This earthed shell of a shielded RJ45 jack carries all its other parts; 500,000 are needed a year, for indoor use. With y back from its 14.5 x 16 mm face, x from the middle and z from 8.8 mm below the face's top, it enters a 14.8 x 19.3 mm window from behind, hooks over the top edge of the 1.6 mm panel, whose front is at y 8, and holds an IEC 60603-7 plug (opening 11.9 x 6.8 mm, floor at z -2.15) against 133 N. From the rear it takes an insert: a sled 10.5 mm wide standing at z -6.2, and a 12.9 x 13.8 mm header stopped at y 12.5, with side barbs catching at y 17. Two doors pull with 80 N on each 1.4 mm pin at x ±5.3, y 12.5, entering at z 8.8 and -10.5. A latch foot, 7.2 x 0.35 mm, lies at z -7.2, and shield springs with 4.8 mm feet at x ±6.45, z 0.7, y 8.5 to 12.5. The latch's 3.2 mm lock catches in the floor at y 16.6, its wings, 10 mm across, bear on the shell at y 16.9, z -10.35, and its 3 mm tip rises into the floor at y 3 when the latch is pressed.

Earthing, hinge seats and plug retention all fall to one piece, so I die-cast it in zinc and plate it with nickel. The mould's halves core the port and the rear rooms, and four slides form the outside.

Two shoulders, 2.4 mm deep and 1.6 mm high, hold the plug's latch: 66.5 / (2.4 x 1.6) = 17 MPa each. The latch's room behind them leaves a 0.8 mm roof at its front end.

The port starts at 12.02 x 6.95 mm, because 0.6° of draft and the plating bring it to size halfway in. The hook's rear face is at y 7.6 and the side ribs start at 9.6, which leaves the panel 0.4 mm of play. Rails reach to 0.25 mm above the window's sill, so the hook can't sink out.

The pivot seats are 1.5 mm wide and 0.85 mm deep. Windows in the side walls take the insert's barbs, and one in the floor takes the latch's lock.

The part in CadQuery (millimetres):

```python
"""Body."""

import math

import cadquery as cq

CORE_DRAFT = 0.6
BREAK = 0.2
NOSE_W, NOSE_H, NOSE_TOP, EDGE_R = 14.5, 16, 8.8, 0.3
SIDE, NOSE_FOOT, BODY_L = NOSE_W / 2, NOSE_TOP - NOSE_H, 17.9
PANEL_FRONT, PANEL_BACK, WINDOW_H = 7.6, 9.6, 19.3
KEEL, KEEL_RAKE = NOSE_TOP - WINDOW_H, 1.2
SILL_X, SILL_Y, SILL_Z, SILL_LEAD = 4.75, 7.2, -10.25, 1.4
HOOK_W, HOOK_H, HOOK_CREST, HOOK_TOE, HOOK_TOE_W, HOOK_NOTCH = 8.2, 1.3, 6.4, 4.9, 4, 2.4
RIB_H, RIB_W, RIB_IN, RIB_KNEE, RIB_RUN, RIB_RISE = 0.8, 0.9, 2.2, 4.8, 4.5, 2.6
PORT_W, PORT_H, PORT_FLOOR, FACE_T, LEAD_IN = 12.02, 6.95, -2.15, 1.6, 0.25  # 11.9 x 6.8 halfway in, once plated
PORT_ROOF = PORT_FLOOR + PORT_H
TAB_SLOT_W, TAB_SLOT_TOP, NOTCH_W, NOTCH_TOP = 6.3, 6.4, 4.06, 8
CATCH_Y = 2.4
PLUG_STOP = 8.5
GROOVE_X, GROOVE_Z, GROOVE_W = 6.55, 0.7, 3.5
BAY_X, BAY_FLOOR, STOP_Z, SEAT_X, SEAT_Y = 5.3, -6.2, 3.4, 5.6, 10.6
CHEEK_ROOM, ROOM_X, ROOM_Z = 6.15, 6.5, 7
CHANNEL_X, CHANNEL_Z, KEEL_POCKET = 3.85, -8.4, (2, 1.6, 2.5)
SNAP_Y = 17.1
SNAP_L = 1.5
SNAP_W = 2.2
PIVOT_X = 5.3
PIVOT_Y = 12.5
PIN_L = 0.65
PIVOT_D = 1.5
HEADER_Y = 12.5
SPRING_X = 6.45
SPRING_FOOT_W = 4.8
FIT = 0.05
LATCH_T = 0.35
LATCH_W = 7.2
LATCH_SEAT = -7.35
LATCH_HEEL = 11.3
TIP_ROOM = (2.3, 2.4, 4.5)
LANCE_W = 3.2
LOCK_ROOT = 13.6
LOCK_Y = 16.6
WING_X = 5
WING_Y = 16.9
WING_ROOM = 1.3

UPRIGHT = (True, False, False)  # boxes centred in x only


def on_line(a, b, u):
    """The point at u on the line through a and b."""
    return u, a[1] + (b[1] - a[1]) * (u - a[0]) / (b[0] - a[0])


def both_sides(*half):
    """The points of a symmetric outline, from its right half."""
    return [*half, *[(-x, y) for x, y in half[::-1]]]


def port():
    """The RJ45 opening, with a groove for each shield spring."""
    hollow = (
        cq.Workplane("XZ", origin=(0, 0, (PORT_FLOOR + PORT_ROOF) / 2))
        .rect(PORT_W, PORT_H)
        .extrude(-PLUG_STOP, taper=CORE_DRAFT)
    )
    grooves = (
        cq.Workplane("XZ", origin=(0, 0, GROOVE_Z))
        .rect(2 * GROOVE_X, GROOVE_W)
        .extrude(-PLUG_STOP, taper=CORE_DRAFT)
    )
    # the notches for the plug's latch
    tab_slot = cq.Workplane("XY").box(TAB_SLOT_W, CATCH_Y, TAB_SLOT_TOP, centered=UPRIGHT)
    notch = cq.Workplane("XY").box(NOTCH_W, CATCH_Y, NOTCH_TOP, centered=UPRIGHT)
    lead_in = (
        cq.Workplane("YZ")
        .polyline([(0, PORT_FLOOR - LEAD_IN), (2 * LEAD_IN, PORT_FLOOR + LEAD_IN), (0, PORT_FLOOR + LEAD_IN)])
        .close()
        .extrude(PORT_W / 2 - FIT, both=True)
    )
    return hollow.union(grooves).union(tab_slot).union(notch).union(lead_in)


def rooms():
    """What is cored out of the body from the rear."""
    foot = SPRING_FOOT_W / 2 - 0.04
    hollow = cq.Workplane("XY")
    for start, end, x, floor, roof, radius in (
        (CATCH_Y, BODY_L, TAB_SLOT_W / 2, 0, NOTCH_TOP, EDGE_R),  # the plug's latch
        (SEAT_Y / 2, SEAT_Y, SEAT_X - 0.15, PORT_ROOF + 0.9, ROOM_Z - 0.2, EDGE_R),  # coring of the roof
        (SEAT_Y, HEADER_Y, SEAT_X, 0, ROOM_Z - FIT, EDGE_R),  # the contacts' legs
        (FACE_T, PLUG_STOP, BAY_X, BAY_FLOOR, 0, EDGE_R),  # the sled's front
        (PLUG_STOP, HEADER_Y, CHEEK_ROOM, BAY_FLOOR - 0.08, STOP_Z, EDGE_R),  # its cheeks
        (PLUG_STOP, HEADER_Y, SPRING_X, GROOVE_Z - foot, GROOVE_Z + foot, 0),  # grooves that grip the shield springs' feet
        (HEADER_Y, BODY_L, ROOM_X, -ROOM_Z, ROOM_Z, EDGE_R),  # the header and the insert's rear
        (LATCH_HEEL - 0.1, BODY_L, LATCH_W / 2 + 0.2, LATCH_SEAT, LATCH_SEAT + LATCH_T + 0.03, 0),  # a slot for the panel latch's foot
    ):
        # drawn at the wide rear end, narrowing to the given size at the front
        spread = (end - start) * math.tan(math.radians(CORE_DRAFT))
        profile = cq.Sketch().rect(2 * (x + spread), roof - floor + 2 * spread)
        if radius:
            profile = profile.vertices().fillet(radius + spread)
        room = (
            cq.Workplane("XZ", origin=(0, end, (floor + roof) / 2))
            .placeSketch(profile)
            .extrude(end - start, taper=CORE_DRAFT)
        )
        hollow = hollow.union(room)
    return hollow


body = (
    cq.Workplane("XY", origin=(0, 0, NOSE_FOOT))
    .box(NOSE_W, BODY_L, NOSE_H, centered=UPRIGHT)
    .edges("|Y or <Y")
    .fillet(EDGE_R)
)

# the keel, behind the panel
keel = (
    cq.Workplane("YZ")
    .polyline([
        (PANEL_BACK, NOSE_FOOT + EDGE_R),
        (PANEL_BACK, NOSE_FOOT),
        (PANEL_BACK + KEEL_RAKE, KEEL),
        (BODY_L, KEEL),
        (BODY_L, NOSE_FOOT + EDGE_R),
    ])
    .close()
    .extrude(SIDE, both=True)
)
body = body.union(keel).edges("|Y").edges("<Z").fillet(EDGE_R)

# rails that land on the panel's sill before the hook can sink out
rails = (
    cq.Workplane("XY", origin=(0, (SILL_Y + PIVOT_Y) / 2, NOSE_FOOT))
    .rect(2 * SILL_X, PIVOT_Y - SILL_Y)
    .extrude(SILL_Z - NOSE_FOOT, taper=3)
    .faces("<Z")
    .edges("<Y")
    .chamfer(SILL_LEAD)
)
body = body.union(rails)

# the latch's channel
channel_foot = CHANNEL_X - KEEL * math.tan(math.radians(CORE_DRAFT))
channel = (
    cq.Workplane("XZ")
    .polyline(both_sides((channel_foot, CHANNEL_Z + KEEL), (CHANNEL_X, CHANNEL_Z)))
    .close()
    .extrude(-2 * BODY_L)
)
body = body.cut(channel)

# coring of its cheeks
pockets = (
    cq.Workplane("XY", origin=(0, 0, KEEL))
    .pushPoints([(side * (CHANNEL_X + SIDE) / 2, (PIVOT_Y + WING_Y) / 2 + 0.3) for side in (1, -1)])
    .slot2D(KEEL_POCKET[0], KEEL_POCKET[1], 90)
    .extrude(KEEL_POCKET[2], taper=3)
)
body = body.cut(pockets)

# the shoulders that the latch's wings pull on
shoulders = (
    cq.Workplane("XY", origin=(0, WING_Y - FIT, KEEL))
    .rect(2 * (WING_X + 0.3), 2 * BODY_L, centered=(True, False))
    .extrude(WING_ROOM, taper=CORE_DRAFT)
)
body = body.cut(shoulders)

# the fixed hook: a toe that widens into the shoulders at the panel
toe, crest = (HOOK_TOE_W / 2, HOOK_TOE), (HOOK_W / 2 - 1.1, HOOK_CREST)
shoulder = (HOOK_W / 2, PANEL_FRONT - 0.5)
for half in (
    (toe, on_line(toe, crest, HOOK_W / 2 - 0.5)),
    (on_line(crest, shoulder, HOOK_TOE_W / 2), shoulder, (HOOK_W / 2, PANEL_FRONT)),
):
    body = body.union(
        cq.Workplane("XY", origin=(0, 0, NOSE_TOP))
        .polyline(both_sides(*half))
        .close()
        .extrude(HOOK_H, taper=2 * CORE_DRAFT)
    )
hook_ramp = (
    cq.Workplane("YZ")
    .polyline([(HOOK_TOE, NOSE_TOP), (HOOK_CREST + 0.3, NOSE_TOP + HOOK_H), (HOOK_TOE, NOSE_TOP + HOOK_H)])
    .close()
    .extrude(HOOK_W, both=True)
)
hook_notch = (
    cq.Workplane("XZ", origin=(0, HOOK_TOE, NOSE_TOP + HOOK_H + 0.1))
    .circle(HOOK_NOTCH / 2)
    .extrude(-(PANEL_BACK - HOOK_TOE))
)
body = body.cut(hook_ramp).cut(hook_notch)

# the ribs that stop it at the panel: each a leg and a slanting arm
y, end, top = PANEL_BACK, PANEL_BACK + RIB_RUN, RIB_KNEE + RIB_RISE
knee, tip = (y + RIB_W, RIB_KNEE - 0.5), (end + 0.2, top - RIB_W)
leg = (
    cq.Workplane("YZ", origin=(SIDE, 0, 0))
    .polyline([(y, RIB_IN), (y + RIB_W, RIB_IN), (y + RIB_W, RIB_KNEE), (y, RIB_KNEE)])
    .close()
    .extrude(RIB_H, taper=3)
)
arm = (
    cq.Workplane("YZ", origin=(SIDE, 0, 0))
    .polyline([on_line(knee, tip, y), tip, (end, top), (y, RIB_KNEE)])
    .close()
    .extrude(RIB_H, taper=3)
)
rib = leg.union(arm).faces(">X").edges().fillet(BREAK)
ribs = rib.mirror("XY", union=True).mirror("YZ", union=True)
body = body.union(ribs)

body = body.cut(port()).cut(rooms())

# pivot seats
for face, inward in ((NOSE_TOP, -1), (KEEL, 1)):
    body = body.cut(
        cq.Workplane("XY", origin=(0, 0, face))
        .pushPoints([(PIVOT_X, PIVOT_Y), (-PIVOT_X, PIVOT_Y)])
        .circle(PIVOT_D / 2)
        .extrude(inward * (PIN_L + 0.2))
    )

# windows for the insert's barbs
body = body.cut(cq.Workplane("XY", origin=(0, SNAP_Y - SNAP_L / 2, 0)).box(NOSE_W, SNAP_L, SNAP_W))

# the window for the latch's lock
body = body.cut(
    cq.Workplane("XY", origin=(0, LOCK_ROOT - 0.2, CHANNEL_Z))
    .box(LANCE_W + 0.4, LOCK_Y - LOCK_ROOT + 0.3, -CHANNEL_Z - ROOM_Z, centered=UPRIGHT)
)

# the window that the latch's tip sinks into
body = body.cut(
    cq.Workplane("XY", origin=(0, TIP_ROOM[1], NOSE_FOOT))
    .box(2 * TIP_ROOM[0], TIP_ROOM[2] - TIP_ROOM[1], BAY_FLOOR - NOSE_FOOT, centered=UPRIGHT)
)

result = body
```
